- Carries one motor of a quadcopter and folds for transport. One shape must serve all four corners, two of them upside down.
- Datum: pivot axis; u toward the motor, w to one side, in mm.
- Pivot: steel barrel, 5.96 across.
- Motor at u 133.6: M3 on 16 to 19 circles, shaft end up to 5.5, body up to 35 across. It shouldn't strike first in a crash.
- Two plates lie 6 apart, set by blocks matched to this part's thickness. They end at u 10.5.
- An M3 lock screw at (-22.1, 2.5) clamps the open arm between them.
- Stops: open, at w 8, from u -24 inboard; folded by 55°, at w 9, from u 4.2.
- The inboard end keeps to its side of the frame's centre line, which passes 31 from the pivot axis, at 51.5° to the arm. It also clears a tongue of the stop block, whose side runs from (-31.5, 8) to (-34.6, 1.1) when the arm is open.
- Loads: 20 N upward at the motor; 1.5 N m about the pivot.
- Outdoors; a cheap spare. 2,000 a year.

Bending sets the width. Beside the pivot bore 11.6 mm of width are left, and 20 N × 134 mm on that section, 6 mm thick, gives 39 MPa. Phenolic laminate takes roughly 100 MPa and keeps a spare cheap. The shank tapers to about 10 mm at the motor, as the moment falls. The cost is flex: nearly 8 mm at full thrust.

The outline is routed, and the 6 mm pivot bore is reamed for 0.04 mm of play. Both faces get the same lead-in and the same 0.05 mm skim at the tail, so the arm works either way up. The skim lets the tail swing between plates spaced by the same sheet, until the lock screw closes the gap.

Four 3.2 mm slots cover both motor circles. Beyond them a pointed guard reaches 28 mm past the motor's centre, 10.6 mm more than the motor's edge, and takes a knock along the arm before the motor does. An oval hole lightens it. A knock from straight ahead, at 51.5° to the arm, sets the guard's length: with the frame level, it leads a motor 35 mm across by 1.3 mm. A guard that reached only 24 mm would fall 1.2 mm short there, and the motor would strike first.

The part in CadQuery (millimetres):

```python
"""Arm."""

import math
import cadquery as cq

WHEELBASE = 367
PIVOT = (31, 40.5)
OPEN_ANGLE = 51.5  # from the centre line
ARM_T = 6
LOCK = (12.2, 28.7)  # lock screw; like PIVOT, from the frame's centre
M3_CLEAR = 3.2
M3_FREE = 3.4
LEAD_IN = 0.4  # at both mouths of the pivot bore
MOTOR_CIRCLES, MOTOR_SHAFT_D = (16, 19), 6  # motor base 16 x 16 to 19 x 19, M3
PIVOT_D = 6
ROOT_W, ROOT_FLAT_L, TAIL_W = 9, 6.5, 8
SKIM_U, SKIM = -10, 0.05
ROOT = [(10, 6.6, 2), (ROOT_FLAT_L, ROOT_W, 1), (0, ROOT_W, 4), (-4, TAIL_W, 4), (-31, TAIL_W, 2.5), (-33.4, 2.8, 2), (-28.2, -1.3, 1.5),
        (-17, -1.3, 3), (-5, -8.6, 1.5), (3.8, -8.6, 1.5), (10, -6.6, 2)]  # u, w, radius
PAD = [(-14.7, 5.1, 14), (-9.3, 10.5, 0.6), (-5, 10.5, 0.8), (-3.6, 9.1, 1.5), (3.6, 9.1, 1.5), (5, 10.5, 0.8), (7.8, 10.5, 2)]  # from the motor
GUARD_POINT, GUARD_R = 34, 3.5  # from the motor; long enough to lead it straight ahead too
GUARD_HOLE_U, GUARD_HOLE = 13.6, (7.8, 5.2)
SIN, COS = math.sin(math.radians(OPEN_ANGLE)), math.cos(math.radians(OPEN_ANGLE))
PIVOT_ALONG = PIVOT[0] * SIN + PIVOT[1] * COS
ARM_L = math.sqrt((WHEELBASE / 2) ** 2 - math.hypot(*PIVOT) ** 2 + PIVOT_ALONG ** 2) - PIVOT_ALONG


def on_arm(x, y):
    """Where a point of the body lies on the open front right arm."""
    x, y = x - PIVOT[0], y - PIVOT[1]
    return x * SIN + y * COS, y * SIN - x * COS


def rounded(corners):
    """A face through corners, each with its radius."""
    face = cq.Face.makeFromWires(cq.Wire.makePolygon([cq.Vector(x, y, 0) for x, y, _ in corners], close=True))
    for x, y, radius in corners:
        if radius:
            corner = min(face.Vertices(), key=lambda v: math.hypot(v.X - x, v.Y - y))
            face = face.fillet2D(radius, [corner])
    return face


def mouth(d):
    return d + 2 * LEAD_IN


side = [(ARM_L + u, w, r) for u, w, r in PAD]
outline = rounded(ROOT + [(u, -w, r) for u, w, r in side] + [(ARM_L + GUARD_POINT, 0, GUARD_R)] + side[::-1])
arm = cq.Workplane(obj=cq.Solid.extrudeLinear(outline, cq.Vector(0, 0, ARM_T)))

lock_hole = cq.Workplane("XY").pushPoints([on_arm(*LOCK)]).circle(M3_FREE / 2).extrude(ARM_T)
motor_holes = (
    cq.Workplane("XY", origin=(ARM_L, 0, 0))
    .circle(MOTOR_SHAFT_D / 2)
    .polarArray(sum(MOTOR_CIRCLES) / 4, 45, 360, 4)
    .slot2D((MOTOR_CIRCLES[1] - MOTOR_CIRCLES[0]) / 2 + M3_CLEAR, M3_CLEAR)
    .pushPoints([(GUARD_HOLE_U, 0)])
    .ellipse(GUARD_HOLE[0] / 2, GUARD_HOLE[1] / 2)
    .extrude(ARM_T)
)
arm = arm.cut(lock_hole).cut(motor_holes)

for end in (">Z", "<Z"):
    arm = arm.faces(end).workplane(origin=(0, 0, 0)).cskHole(PIVOT_D, mouth(PIVOT_D), 90)

skims = (
    cq.Workplane("XY")
    .pushPoints([(SKIM_U - ARM_L, 0, 0), (SKIM_U - ARM_L, 0, ARM_T)])
    .box(ARM_L, 4 * ROOT_W, 2 * SKIM, centered=(False, True, True))
)
result = arm.cut(skims)
```
